- Extends a vacuum pump's base downward, around bearing parts that hang out of it.
- Datum: the base's underside, z = 0.
- Base opening: 164 mm. An O-ring of 2.5 mm cord lies in a step round it, out to 170.5 mm. Six M5 threads on a 184 mm circle, the first at 15°.
- Hanging parts: up to 100 mm across down to z = −39.8, then only screw heads and a probe, within 95 mm, down to z = −44.3. The probe's lead turns lower still, at about z = −51, in the cover's hollow. The housing slides over them and their leads from below.
- A removable cover closes the lower end. It has a 105.8 mm centring lip, 3 mm high and open to 98 mm inside, a hollow of the same 98 mm that goes 6 mm deep below the joint, and six M5 screws on a 124 mm circle, the first at 0°. It seals on an O-ring of 106 mm bore and 2.5 mm cord.
- The floor is at z = −101.
- Vacuum inside, atmosphere outside. 300 a year.

This is a vacuum wall with a joint at each end. Aluminium 6061 is light and quick to turn from a ring, and nickel plating protects it.

The 106 mm bore passes the hanging parts with 3 mm a side. The body ends at z = −46, just below them. Its 136 mm outside makes a 15 mm wall, which the lower joint needs: an O-ring step out to 112.5 mm, then six M5 threads with over 3 mm of metal on both sides.

At the top a 198 mm flange, 10 mm thick, covers the base's O-ring and takes six screws. A spigot 3 mm high centres it in the base with 0.1 mm a side. The O-ring step is 1.9 mm deep, which squeezes the cord by 24%. It is open toward the bore, so a lathe tool reaches it easily.

CAD program (build123d, mm):

```python
"""Bottom housing."""

from collections import namedtuple
from math import cos, dist, radians, sin
from build123d import *

Metric = namedtuple("Metric", "pitch core clear head key")
METRIC = {3: Metric(0.5, 2.5, 3.4, 5.5, 2.5), 4: Metric(0.7, 3.3, 4.5, 7, 3), 5: Metric(0.8, 4.2, 5.5, 8.5, 4),
          6: Metric(1, 5, 6.6, 10, 5), 8: Metric(1.25, 6.8, 9, 13, 6), 10: Metric(1.5, 8.5, 11, 16, 8),
          12: Metric(1.75, 10.2, 13, 18, 10)}
Screws = namedtuple("Screws", "m circle count start depth")
COVER_SCREWS = Screws(5, 124, 6, 0, 11)
BOSS_SCREWS = Screws(5, 184, 6, 15, 12)
SINK_D, SINK_H = 9.5, 5.5  # counterbore for an M5 head
EDGE = 0.5
SEAT_W = 3.25
SEAT_H = 1.9
BOSS_D = 136
BOSS_H = 46
COVER_T = 10
WIRE_ROOM_D = 164
BOSS_BORE, BOSS_FLANGE_D = 106, 198
COVER_LIP = 3
DOWN = (Align.CENTER, Align.CENTER, Align.MAX)
FLIP, CUT = Rot(180, 0, 0), Mode.SUBTRACT


def polar(r, angle, *z):
    return (r * cos(radians(angle)), r * sin(radians(angle)), *z)


def spots(screws):
    return [polar(screws.circle / 2, screws.start + k * 360 / screws.count) for k in range(screws.count)]


def places(screws, z, turn=Rot()):
    return [Pos(x, y, z) * turn for x, y in spots(screws)]


def outline(*corners):
    """Half a turned section, from corners (r, z) or (r, z, chamfer)."""
    points = []
    for before, (r, z, *size), after in zip(corners[-1:] + corners, corners, corners[1:] + corners):
        shares = [(to, size[0] / dist(to[:2], (r, z))) for to in (before, after) if size]
        points += [(r + (to[0] - r) * s, z + (to[1] - z) * s) for to, s in shares] or [(r, z)]
    return points


def section(points):
    with BuildSketch(Plane.XZ) as half:
        Polygon(*points, align=None)
    return half.sketch


def turned(points):
    with BuildPart() as piece:
        revolve(section(points))
    return piece.part


def drilled(d, depth):
    """What a 118 degree drill takes away."""
    return turned([(0, 0), (0, -depth - 0.3 * d), (d / 2, -depth), (d / 2, 0)])


def tap_holes(where, m, depth, thread=None):
    thread = thread or METRIC[m]
    with Locations(*where):
        add(drilled(thread.core, depth + 3 * thread.pitch), mode=CUT)
        Cylinder(m / 2, depth, align=DOWN, mode=CUT)


def clear_holes(screws, z=0, turn=Rot(), sunk=False):
    with Locations(*places(screws, z, turn)):
        Hole(METRIC[screws.m].clear / 2)
        if sunk:
            Cylinder(SINK_D / 2, SINK_H, align=DOWN, mode=CUT)


BOSS = outline((BOSS_BORE / 2, SEAT_H - BOSS_H), (BOSS_BORE / 2 + SEAT_W, SEAT_H - BOSS_H), (BOSS_BORE / 2 + SEAT_W, -BOSS_H),
               (BOSS_D / 2, -BOSS_H, EDGE), (BOSS_D / 2, -COVER_T, 1), (BOSS_FLANGE_D / 2, -COVER_T, EDGE), (BOSS_FLANGE_D / 2, 0, EDGE),
               (WIRE_ROOM_D / 2 - 0.1, 0), (WIRE_ROOM_D / 2 - 0.1, COVER_LIP, EDGE), (BOSS_BORE / 2, COVER_LIP, 3))

with BuildPart() as housing:
    revolve(section(BOSS))
    clear_holes(BOSS_SCREWS)
    tap_holes(places(COVER_SCREWS, -BOSS_H, FLIP), COVER_SCREWS.m, COVER_SCREWS.depth)

result = housing.part
```
